A pulley on a motor shaft must not creep off the end. The shaft is 24 mm across, with an M8 thread in the end whose mouth is countersunk to 11 mm. The pulley's hub has a 24 mm bore with a 0.5 mm chamfer and stands just proud of the shaft. A key turns it, in a keyway 8 mm wide that runs through the hub and reaches 15.3 mm from the axis. The M8 screw has a 13 mm collar and can pull with 16 kN. This part passes that force from the collar to the hub, and must stay flat enough to be used again. It runs at 4000 rpm, open to damp air. 5,000 are needed each year.

The force enters at a 13 mm collar and leaves at a rim beyond 25 mm, so the part works as a small plate in bending. Soft steel of this thickness would dish under 16 kN. I use 3 mm C45, hardened and tempered to about 38 HRC. By estimate it then dishes only at some 25 kN, which a press test should confirm.

At 28 mm across it overlaps the hub by 2 mm, or 1.5 mm past the chamfer, all round but for the keyway. That runs out past the washer's rim and takes about a tenth of the seat. The 8.4 mm hole clears the M8 and leaves the collar a ring more than 2 mm wide to press on.

A flat round part with one hole takes a single stroke of a compound die, which cuts hole and rim concentric and so keeps it balanced. Zinc plating protects it.

The model, in CadQuery:

```python
"""End washer. Hardened, as DIN 6340 washers are: it dishes at 25 kN, and the M8 gives 16."""

import cadquery as cq

CLEARANCE = {2: 2.4, 2.5: 2.9, 3: 3.4, 4: 4.5, 5: 5.5, 8: 8.4}  # ISO 273
SHAFT_TAP = 8
WASHER_D, WASHER_T = 28, 3

bore = CLEARANCE[SHAFT_TAP]
d = WASHER_D
length = WASHER_T

result = cq.Workplane("XY").circle(d / 2).circle(bore / 2).extrude(length)
```
